Gas leaks inside a cabinet are drawn off through its roof, and the building's flexible duct needs something to hold on to. The duct is 100 mm inside and is held by a hose clip.

The roof is a 3 mm mild steel plate, powder coated once everything is welded to it. Its opening will be cut to your bore. Taking the roof's top as z = 0, a steel channel 41 mm high runs past, with its side 59.5 mm from the duct's axis. The duct and its clip must still fit in between. A 6 mm sensing tube ends inside the opening, 42 mm off the axis.

The only load is the weight and pull of the duct. Forty a year, so please keep it simple.

A plain length of steel tube does this job. I take 100 mm outside, so the duct slips straight on, with a 2 mm wall. That leaves a 96 mm bore, and the sensing tube clears it by 3 mm.

It stands 40 mm high, enough for the duct's end and a clip with some room to shift it. The channel beside it leaves 9.5 mm for the duct's wall and the clip, so I add no bead or flange, which would use up that gap.

The tube is sawn square at both ends and welded to the roof round its foot. S235 matches the plate and welds easily, and 2 mm is thick enough not to burn through against 3 mm. It is coated together with the roof, so the seam is covered too.

The part in FreeCAD (millimetres):

```python
"""Exhaust spigot."""

import FreeCAD as App
import Part
from FreeCAD import Vector

EXHAUST_D = 100
EXHAUST_WALL = 2


def ring(d, bore, z0, z1):
    outer = Part.makeCylinder(d / 2, z1 - z0, Vector(0, 0, z0))
    inner = Part.makeCylinder(bore / 2, z1 - z0, Vector(0, 0, z0))
    return outer.cut(inner)


spigot = ring(EXHAUST_D, EXHAUST_D - 2 * EXHAUST_WALL, 0, 40)

result = spigot
Part.show(result)
```
